Patients hold this closed handle anywhere along its length, so hands must fit round it.

Datum: on the handle's centre line, 16 mm off the middle of its mounting plate; x outward along the plate, y away from it, z toward the user.
- Mounting plate: a flat 16 mm from the datum, 136 mm long and centred on x = 0. Its face points along (0, 0.961, -0.276), so the loop leans 16° toward the user. The handle is welded along it.
- A round boss, 44 mm in diameter, closes the loop at (138, 352, 0). Its axis points along (0.375, 0.256, 0.891).
- A 28 mm rung is welded across at y = 152, between side centre lines at x = -160 and x = 214.
- Stay outside x = -215, where a screen begins, and inside x = 320.

Load: 500 N on the boss, along its axis, away from the user. The lower handle has a grip in its boss, which also takes 500 N straight down, square away from the plate, at 100 mm from the boss's centre toward the user. Sweat and disinfectant. Two per machine, 500 a year.

The plate lies 16 mm below the centre line, so a 32 mm tube sits on it, a good size for a hand. I take S235 with a 2 mm wall, painted after welding against sweat and disinfectant. Neither load has a lever of more than 400 mm on any part of the tube. Even if one side carried it all, 500 × 400 / 1331 gives 150 MPa, under the 235 MPa at which S235 yields.

The tube is bent in one plane. Three corners have a radius of 50 mm, about 1.6 diameters, which needs a mandrel. Two gentle bends of 300 mm bow the sides. The base stays straight from x = -115 to 172, well past the plate. Over the tube the loop measures about 419 × 396 mm and keeps clear of the screen.

Both ends stop at the boss and are notched to 44.2 mm along its slanted axis. The notch meets the tube's flanks 15 mm from the boss's centre, so I first cut each end off at 14 mm, and the notch shapes the whole end. Cut off at 19 mm, the flanks would be left with gaps of up to 3.9 mm, too wide for welding. The boss closes the loop, so the tube needs no joint of its own. It also shuts the tube, and without a vent hot air would blow through the last of the weld. So the tube has a 3 mm hole at x = 0, where the plate covers it, and the boss is welded on before the plate. The plate's welds run only along the tube's two sides, so that air still leaves at the plate's ends. These are closed with sealant after painting, to keep sweat and disinfectant out.

CAD program (build123d, mm):

```python
"""Handle loop A."""

import math
from functools import cache
from build123d import *

LOOP_D = 32
LOOP_WALL = 2
LOOP_R = 50
LOOP_BOW_R = 300
LOOP_TURN = 22
LOOP_LEAN = 16
LOOP = ((138, 352), (-112, 366), (-156, 222), (-168, 0), (226, 0), (208, 228))  # boss, then the corners in turn
TIP_D = 44
TIP_L = 70


def sin(angle):
    return math.sin(math.radians(angle))


def cos(angle):
    return math.cos(math.radians(angle))


def tan(angle):
    return math.tan(math.radians(angle))


def at(origin, z=(0, 0, 1), x=None):
    """A place whose z axis points along z."""
    return Location(Plane(origin, x_dir=x, z_dir=z))


def walk(start, heading, steps):
    """Follows (straight, turn, radius) steps: the straights and arcs, and the point and heading at the end."""
    point, edges = Vector(*start), []
    for straight, turn, radius in steps:
        ahead = point + Vector(cos(heading), sin(heading)) * straight
        edges.append(Edge.make_line(point, ahead))
        point = ahead
        if turn:
            side = math.copysign(90, turn)
            centre = point + Vector(cos(heading + side), sin(heading + side)) * radius
            mid, end = (centre + Vector(cos(heading - side + a), sin(heading - side + a)) * radius for a in (turn / 2, turn))
            edges.append(Edge.make_three_point_arc(point, mid, end))
            point, heading = end, heading + turn
    return edges, point, heading


def loop_walk():
    """The loop's centre line, from the boss round to the boss: start, heading and steps."""
    corners = [Vector(*p) for p in (*LOOP, LOOP[0])]
    legs = [b - a for a, b in zip(corners, corners[1:])]
    headings = [math.degrees(math.atan2(leg.Y, leg.X)) for leg in legs]
    turns = [(b - a) % 360 for a, b in zip(headings, headings[1:])] + [0]
    radii = [LOOP_R if turn > 45 else LOOP_BOW_R for turn in turns]
    cuts = [radius * tan(turn / 2) for turn, radius in zip(turns, radii)]
    return LOOP[0], headings[0], [(leg.length - before - after, turn, radius) for leg, before, after, turn, radius in zip(legs, [0] + cuts, cuts, turns, radii)]


TIP_WAY = Vector(sin(LOOP_TURN), cos(LOOP_TURN) * sin(LOOP_LEAN), cos(LOOP_TURN) * cos(LOOP_LEAN))  # toward the user, in the loop's coordinates
LOOP_SHORT = 14  # each end stops so far short of the boss's centre before it is notched; the notch meets the tube's flanks at 15
LOOP_VENT = 3  # lets hot air out while the boss is welded on; the mounting plate then covers it


def loop_blank():
    start, heading, steps = loop_walk()
    steps[0], steps[-1] = (steps[0][0] - LOOP_SHORT, *steps[0][1:]), (steps[-1][0] - LOOP_SHORT, 0, 0)
    return (start[0] + LOOP_SHORT * cos(heading), start[1] + LOOP_SHORT * sin(heading)), heading, steps


@cache
def make_loop_a():
    """Upper right and lower left: x runs outward along its base, y away from the mounting plate, z toward the user."""
    path = Wire(walk(*loop_blank())[0])
    with BuildPart() as loop:
        with BuildSketch(Plane(path @ 0, x_dir=(0, 0, 1), z_dir=path % 0)):
            Circle(LOOP_D / 2)
            Circle(LOOP_D / 2 - LOOP_WALL, mode=Mode.SUBTRACT)
        sweep(path=path)
        with Locations(at((*LOOP[0], 0), TIP_WAY)):
            Cylinder(TIP_D / 2 + 0.1, 2 * TIP_L, mode=Mode.SUBTRACT)
        with Locations(at((0, 0, 0), (0, -cos(LOOP_LEAN), sin(LOOP_LEAN)))):  # toward the mounting plate
            Cylinder(LOOP_VENT / 2, LOOP_D, align=(Align.CENTER, Align.CENTER, Align.MIN), mode=Mode.SUBTRACT)
    return loop.part


result = make_loop_a()
```
